The motor of a small vacuum pump needs a stator core for a three-phase winding. Heights count from the shoulder on which the core stands.

- Rotor: a two-pole ring magnet, 17 mm across, at 0 to 14 mm, inside a thin can 18.6 mm across. It turns at 860 Hz. A knock can shift it sideways by 0.15 mm at its bearings.
- Supply: 24 V, 5.5 A a phase.
- Seat: an aluminium bore of 46.000 to 46.025 mm, above a shoulder with a 42 mm hole. The bore is heated to 120 °C for fitting. The core must then hold by its grip alone, also at 80 °C, when the pump is baked.
- The winding's heads need 8.5 mm at each end; the next part above begins at 24 mm.
- The room is under dry vacuum, so the core loses its heat mainly through the seat.
- Plan for 1,500 a year.

At 860 Hz a solid core would heat itself with eddy currents, so this one is a stack of 0.2 mm sheets of NO20. A height of 14 mm takes about 70 sheets, or 105,000 a year, which pays for a stamping die. The stack is then ground outside.

Six slots serve the three phases, two slots to each. The teeth are 5 mm wide and the ring behind them 5.5 mm. They carry about 9.8 / 5 = 2.0 and 9.8 / 5.5 = 1.8 times the field in the bore, so neither is much the tighter path. Slot mouths of 2 mm let the wire in.

The bore is 19.6 mm, 0.5 mm clear of the can.

Ground to between 46.064 and 46.08 mm, the core grips by at least 0.039 mm. Warming to 80 °C takes (23.6 − 12) × 10⁻⁶ × 46 × 60 = 0.032 mm, which leaves at least 0.007 mm. At 120 °C the seat opens by 0.11 mm, so the core drops in.

The model, in FreeCAD:

```python
"""Motor core."""

import FreeCAD as App
import Part
from FreeCAD import Vector

CORE_R = 23
CORE_H, CORE_BORE_R, SLOTS, SLOT_R0, SLOT_R1, TOOTH = 14, 9.8, 6, 11.3, 17.5, 5
CORE_FIT = 0.04  # on the radius, h6 in an H7 bore; the core drops into the base at 120 C and is still tight at 80 C


def polar(shape, start=0):
    return [shape.rotated(Vector(0, 0, 0), Vector(0, 0, 1), start + i * 360 / SLOTS) for i in range(SLOTS)]


def slots():
    s = Part.makeCylinder(SLOT_R1, CORE_H).cut(Part.makeCylinder(SLOT_R0, CORE_H))
    tooth = Part.makeBox(SLOT_R1, TOOTH, CORE_H, Vector(SLOT_R1 / 2, -TOOTH / 2, 0))
    s = s.cut(polar(tooth))
    return s.makeFillet(1, [e for e in s.Edges if e.BoundBox.ZLength > CORE_H / 2])


# the seam of the bore lies in a slot opening
bore = Part.makeCylinder(CORE_BORE_R, CORE_H).rotated(Vector(0, 0, 0), Vector(0, 0, 1), 180 / SLOTS)
opening = Part.makeBox(4, 2, CORE_H, Vector(SLOT_R0 - 2, -1, 0))

p = Part.makeCylinder(CORE_R + CORE_FIT, CORE_H)
p = p.cut(bore)
p = p.cut(slots())
p = p.cut(polar(opening, 180 / SLOTS))

result = p
Part.show(result)
```
